This wheel takes the third of four reductions in a small servo and turns the pinion of the last one. Measure heights from its underside, in mm.

- Driver: hardened steel pinion, 8 teeth, module 0.4, 20°, shift +0.55, heights −0.3 to 2.7, centres 9.45. Ratio 39:8, tooth force 66 N at stall.
- Carried pinion: hardened steel, its 17 teeth turned down to 8.42 diameter over heights 0 to 1.8. It takes 0.52 N m.
- The output gear turns 0.3 below. Fixed bosses begin at 2.9 above.
- The output shaft, 11.5 away, leaves a radius of 8.25 free.
- About 180 rpm, greased, −15 to 70 °C.

The yearly need is 30,000.

Flank pressure settles the material. With 66 N on a pinion of only 8 teeth I estimate about 1,400 MPa, which brass would not survive. The wheel is 42CrMo4, hobbed and hardened to 50 HRC.

It has 39 teeth. Standard centres would be 0.4 × 47 / 2 = 9.40 mm; a shift of −0.42 against the pinion's +0.55 opens them to the required 9.45. The outside is 16.1 mm, 0.2 mm clear of the shaft.

The rim is 2.5 mm wide and lies wholly within the driver's teeth. The carried pinion offers only 1.8 mm of shank, so a 12 mm recess thins the web to 1.8. About 1.1 mm of rim remains under the tooth roots.

The 8.4 mm bore is ground after hardening. Here both parts are hard and the stubs can't bite, so the press is only 0.02 mm. At this radius the torque makes 0.52 / 0.0042 = 124 N at the joint, shared by 17 stubs.

The model, in CadQuery:

```python
"""Third wheel."""

import math
import cadquery as cq

long_tips, pressure_angle = -0.05, 20
backlash = 0.015  # off the tooth thickness of each gear
wheel_3 = (0.4, 39, -0.42, long_tips)  # module, teeth, shift, topping


def tip_d(gear):
    module, teeth, shift, topping = gear
    return module * (teeth + 2 + 2 * shift - 2 * topping)


edge_break = 0.1
wheel_3_t = 2.5
wheel_3_bore = 8.4
recess_d = 12.0
web_t = 1.8


def polar(radius, angle):
    return radius * math.cos(angle), radius * math.sin(angle)


def tooth_gaps(gear, length):
    """The involute gaps between the teeth, with a tooth standing on +X."""
    m, z, x, _ = gear
    pressure = math.radians(pressure_angle)
    base, root, rim = m * z / 2 * math.cos(pressure), m * (z / 2 - 1.25 + x), tip_d(gear) / 2 + 0.1 * m
    half_tooth = (math.pi / 2 + 2 * x * math.tan(pressure) - backlash / m) / z

    def flank(radius, side):
        roll = math.acos(min(base / radius, 1))
        return polar(radius, side * (math.pi / z - half_tooth - math.tan(pressure) + pressure + math.tan(roll) - roll))

    foot = root + 0.2 * m  # where the rounded root meets the flank
    gap = (
        cq.Workplane("XY")
        .moveTo(*flank(rim, -1))
        .threePointArc(flank((base + rim) / 2, -1), flank(base, -1))
        .lineTo(*flank(foot, -1))
        .threePointArc((root, 0), flank(foot, 1))
        .lineTo(*flank(base, 1))
        .threePointArc(flank((base + rim) / 2, 1), flank(rim, 1))
        .lineTo(rim + m, 0)
        .close()
        .extrude(length)
        .val()
    )
    return cq.Workplane("XY").polarArray(0, 180 / z, 360, z).eachpoint(lambda loc: gap.moved(loc))


r, b, c = tip_d(wheel_3) / 2, wheel_3_bore / 2, edge_break
wheel_3_outline = [
    (b, c),
    (b + c, 0),
    (r - c, 0),
    (r, c),
    (r, wheel_3_t - c),
    (r - c, wheel_3_t),
    (recess_d / 2, wheel_3_t),
    (recess_d / 2, web_t),
    (b, web_t),
]

result = (
    cq.Workplane("XZ")
    .polyline(wheel_3_outline)
    .close()
    .revolve(360, (0, 0, 0), (0, 1, 0))
    .cut(tooth_gaps(wheel_3, wheel_3_t))
)
```
